A breaker's bimetal strip should bend at about 20 A, but it is stout and does not warm enough by itself. This part is in series with it and heats its root.

Datum: the axis of an M3 screw that comes from behind through a moulded boss, and the top of that boss. "Out" is toward the terminal.

- The terminal's copper strap has its underside 14.5 above the boss. It can be joined from 12.5 to 18 out.
- The bimetal's foot, 12 wide and 1.5 thick, lies on this part, with a 4.65 hole round the screw's axis. It ends 5.5 beyond the axis.
- The bimetal's upright starts 8.5 out, and the case wall, up to 12.6 high, is 12.1 out. Touch neither.
- The screw's end reaches 3.0 above the boss, too short for a nut on top of the bimetal's foot.
- Give about 0.3 W at 15 A.
- It runs near 100 °C before a trip and must survive short circuits on an 18 kA supply.
- 180,000 a year.

To make heat in a short length, the strip needs high resistance without being thin. Nichrome does that: over about 25 of path, 15² x 0.0011 x 25 / 18 = 0.34 W. It is stamped and bent in a progressive die.

- **Section 12 x 1.5:** half of it would give twice the heat, but a short circuit would warm it four times as much.
- **Two square bends:** they take the strip from the strap down 14.5 to the boss. The riser stands 1.0 from the bimetal and at least 1.1 from the case wall, but the bend above it clears the wall's top edge by only 0.3. The inner radius is 1.5, one thickness.
- **Upper end:** it laps 5.5 under the strap for brazing.
- **Foot:** flat, as long as the bimetal's, so the weld and the heat go straight into the root.
- **Tapped collar, 1.2 high:** with the sheet it gives 2.7 of M3 thread in place of a nut. It is 4.5 across, so it also centres the bimetal's hole, and it stays 0.3 below the bimetal's face.

CAD program (FreeCAD, mm):

```python
"""Heater. The screw's axis is at x = 0, y = 37.5, and the boss's top at z = 7.5; "out" is toward -y."""

import FreeCAD as App
import Part
from FreeCAD import Vector

SHELF = 22
HEATER_END = 19.5
HEATER_RISER = 26.5
HEATER_T = 1.5
HEATER_Z = 7.5
LOAD_SCREW = 37.5
LOAD_FOOT = 43
BIMETAL_W = 12
COLLAR_H = 1.2
BIMETAL_ROOT = HEATER_Z + HEATER_T
BACK_SCREW = (3, 6, 5.6, 2.4)


def bent(points, thickness, radius):
    """The section of a strip with square bends, from the corners of its middle line."""
    ways = [(b - a).normalize() for a, b in zip(points, points[1:])]
    normals = [Vector(1, 0, 0).cross(way) * (thickness / 2) for way in ways]
    sides = []
    for side in (-1, 1):
        edges = []
        start = points[0] + normals[0] * side
        for corner, a, b, normal in zip(points[1:], ways, ways[1:], normals):
            centre = corner + (b - a) * (radius + thickness / 2)
            r = radius + thickness / 2 - normal.dot(b) * side
            arc_start = centre - b * r
            arc_middle = centre + (a - b).normalize() * r
            arc_end = centre + a * r
            edges.append(Part.LineSegment(start, arc_start).toShape())
            edges.append(Part.Arc(arc_start, arc_middle, arc_end).toShape())
            start = arc_end
        edges.append(Part.LineSegment(start, points[-1] + normals[-1] * side).toShape())
        sides.append(edges)
    first = Part.LineSegment(points[0] + normals[0], points[0] - normals[0]).toShape()
    last = Part.LineSegment(points[-1] - normals[-1], points[-1] + normals[-1]).toShape()
    return Part.Face(Part.Wire(sides[0] + [last] + sides[1][::-1] + [first]))


def tapped_collar(part, point, d, thickness, height=COLLAR_H):
    """A drawn and tapped collar that stands on the part at the point."""
    collar = Part.makeCylinder((d + thickness) / 2, height, point)
    depth = thickness + height
    hole = Part.makeCylinder(d / 2, 2 * depth, point - Vector(0, 0, depth))
    return part.fuse(collar).cut(hole).removeSplitter()


def cranked(width, thickness, ys, top, bottom):
    """A strip that steps down from one level to the other: ys are its start, its riser and its end."""
    start, riser, end = ys[0], ys[1] + thickness / 2, ys[2]
    high, low = top - thickness / 2, bottom + thickness / 2
    x = -width / 2
    points = [Vector(x, start, high), Vector(x, riser, high), Vector(x, riser, low), Vector(x, end, low)]
    return bent(points, thickness, thickness).extrude(Vector(width, 0, 0))


# In series with the bimetal, whose root it warms, so that the bimetal can be stout enough for a short circuit.
heater = cranked(BIMETAL_W, HEATER_T, (HEATER_END, HEATER_RISER, LOAD_FOOT), SHELF, HEATER_Z)
ends = [
    e for e in heater.Edges
    if abs(abs(e.CenterOfMass.x) - BIMETAL_W / 2) < 1e-4
    and min(abs(e.CenterOfMass.y - HEATER_END), abs(e.CenterOfMass.y - LOAD_FOOT)) < 1e-4
]
heater = heater.makeFillet(1, ends)
heater = tapped_collar(heater, Vector(0, LOAD_SCREW, BIMETAL_ROOT), BACK_SCREW[0], HEATER_T)

result = heater
Part.show(result)
```
